A network camera has to look out through the domed plastic cover on the side of a robot's head, aimed 5° below level.

The cover is 2.5 thick, a ball of radius 163.8 outside, with a 45 hole. At the hole's centre its surface faces 16.4° above level. The part is put in from behind and should end flush with the cover.

The camera has an M28 thread 22 long, a front rim 34 across, and a sealing ring 28 x 34, squeezed to 1.2, that needs a flat face. Its nut is 33 across flats and 4 high. The camera weighs 50 g.

Rain must not stand in front of the lens, nor get behind the cover. The part may take up 70 across behind the cover. 300 a year.

The camera must point 16.4 + 5 = 21.4° lower than the cover faces, and its ring needs a flat. So the part is a plug with a tilted, sunk floor. Ball-shaped faces and a skewed pocket in one piece suit sintered PA12, which needs no tool. Paint seals its pores.

A 64 flange, 2.5 thick, follows the inside of the ball and is bonded there. A 44.6 nose fills the hole flush.

The floor's middle is sunk 8 along the camera's axis, 7.4 below the cover. Tilted, the ring's upper edge rises 17 x sin 21.4° = 6.2, and the ball falls away by 1.2 there, so the sealing face just ends level with the cover.

The pocket is 35 wide at the floor, for the 34 rim, and flares by 8°. Its lower side therefore falls outward by 5 + 8 = 13° and drains.

Behind, a 42 barrel gives the nut a full seat; its corners are 38 across. The floor is 7.5 thick with a 28.5 hole, which leaves 22 - 1.2 - 7.5 = 13.3 of thread for the nut.

The part in FreeCAD (millimetres):

```python
"""Ear camera seat."""

import math
import FreeCAD as App
import Part
from FreeCAD import Vector

BOND = 0.2
PANEL_PLAY = 0.5
HEAD_Z = 1064
HEAD_ARCS = ((800, 7, 28), (285, 28, 72))  # radius, lean at its start and at its end
CAMERA_Z = 1193
CAMERA_THREAD = 28
CAMERA_DIP, CAMERA_SUNK, CAMERA_RISE, CAMERA_POCKET, CAMERA_FLARE = 5, 8, 1, 35, 8
CAMERA_HOLE, CAMERA_FLANGE, CAMERA_BARREL = 45, (64, 2.5), (42, 7.5)  # diameter and thickness
CAP_D, CAP_H, CAP_WALL = 164, 22, 2.5


def sin(angle):
    return math.sin(math.radians(angle))


CAP_R = (CAP_D**2 / 4 + CAP_H**2) / (2 * CAP_H)
# the camera sits on the first of the head's arcs
CAMERA_LEAN = math.degrees(math.asin((CAMERA_Z - HEAD_Z) / HEAD_ARCS[0][0] + sin(HEAD_ARCS[0][1])))
CAMERA_FLOOR = (
    App.Placement(Vector(0, CAMERA_RISE, 0), App.Rotation(Vector(1, 0, 0), CAMERA_LEAN + CAMERA_DIP))
    * App.Placement(Vector(0, 0, -CAMERA_SUNK), App.Rotation())
)  # in its seat


def inside(inset):
    """The cap's ball, with the hole's centre at the origin; its poles lie level, clear of the seat."""
    return Part.makeSphere(CAP_R - inset, Vector(0, 0, -CAP_R), Vector(0, 1, 0))


def on_floor(shape):
    return shape.transformed(CAMERA_FLOOR.toMatrix())


wall = CAP_WALL

(flange, thick), (barrel, floor) = CAMERA_FLANGE, CAMERA_BARREL
spigot = Part.makeCylinder(CAMERA_HOLE / 2 - BOND, 6 * wall, Vector(0, 0, -3 * wall))
spigot = spigot.common(inside(0))
body = on_floor(Part.makeCylinder(barrel / 2, barrel, Vector(0, 0, -floor)))

seat = Part.makeCylinder(flange / 2, 6 * wall, Vector(0, 0, -6 * wall))
seat = seat.common(inside(wall + BOND))
seat = seat.fuse(spigot).removeSplitter()
seat = seat.cut(inside(wall + BOND + thick))
seat = seat.fuse(body.common(inside(wall + BOND + thick / 2))).removeSplitter()
seat = seat.cut(on_floor(Part.makeCone(CAMERA_POCKET / 2, CAMERA_POCKET / 2 + barrel * sin(CAMERA_FLARE), barrel)))
seat = seat.cut(on_floor(Part.makeCylinder((CAMERA_THREAD + PANEL_PLAY) / 2, barrel, Vector(0, 0, -barrel / 2))))

result = seat.removeSplitter()
Part.show(result)
```
